A cabinet's door hangs on two hinge blocks, each plugged by a 12 mm shank into the front of a frame post, a 30 mm square mild steel tube with 2 mm walls; this part slides into the tube from its end and gives one shank its hold. Measured from the shank's axis and the post's front face, the shank reaches 20 mm deep, an M6 cone-point screw comes in from the left at the axis's height, 12 mm deep, to press on a notch in the shank, and a 10 mm hole in the tube's right wall, 9 mm below the axis and 15 mm deep, gives access from outside. Each shank takes 25 N sideways and 135 N from the hinge's spring, which presses the upper one up and the lower one down; the lower one also carries the 50 N of the door and its yoke, 185 N in all. These loads act 15 mm in front of the post. Both shanks must be in line after the frame is welded, and 200 parts a year are needed.

The tube's wall alone would hold the shank over 2 mm, and the screw by two turns of thread. A solid block behind it holds the shank over a further 18 mm and gives the M6 screw 6 mm of thread.

It is sawn from 25 mm square bar in mild steel S235, which welds to the tube. The tube is 26 mm wide inside, which leaves the block 1 mm to spare between the walls; once in, it is pushed against the front and right walls and plug welded through the 10 mm hole. A tube of this wall is rounded inside its corners by up to 3 mm. There a block with sharp edges would have to stand 0.9 mm off each wall, and so need 1.8 mm to spare where it has 1: it would jam. Its four long edges are therefore chamfered 3 mm, which clears the rounding and lets the block touch both walls. That hole's lower edge lies 14 mm below the shank's axis. At 30 mm long the block reaches 15 mm below, and so backs the whole weld.

The 12 mm bore ends 22 mm behind the post's face, 2 mm past the shank, so that the hinge block seats on the post before its shank bottoms. It is reamed together with the post after the frame is welded, since welding would pull finished bores out of line.

The part in FreeCAD (millimetres):

```python
"""Hinge insert."""

import FreeCAD as App
import Part
from FreeCAD import Vector

BACK = Vector(0, 1, 0)
RIGHT = Vector(1, 0, 0)
M6 = 6
TUBE = 30
TUBE_WALL = 2
SHANK_D = 12
SHANK_BORE = 22
LOCK_Y = 12
INSERT = 25
INSERT_L = 30
INSERT_CHAMFER = 3  # clears the tube's rounded inside corners
INSERT_AT = ((TUBE - INSERT) / 2 - TUBE_WALL, TUBE_WALL + INSERT / 2)


def make_hinge_insert():
    """The origin lies on the bore's axis, in the post's front."""
    x, y = INSERT_AT
    corner = Vector(x - INSERT / 2, y - INSERT / 2, -INSERT_L / 2)
    bar = Part.makeBox(INSERT, INSERT, INSERT_L, corner)
    long_edges = [edge for edge in bar.Edges if edge.BoundBox.ZLength > INSERT_L / 2]
    block = bar.makeChamfer(INSERT_CHAMFER, long_edges)
    bore = Part.makeCylinder(SHANK_D / 2, SHANK_BORE, Vector(0, 0, 0), BACK)
    lock = Part.makeCylinder(M6 / 2, TUBE / 2, Vector(-TUBE / 2, LOCK_Y, 0), RIGHT)
    return block.cut(bore).cut(lock).removeSplitter()


result = make_hinge_insert()
Part.show(result)
```
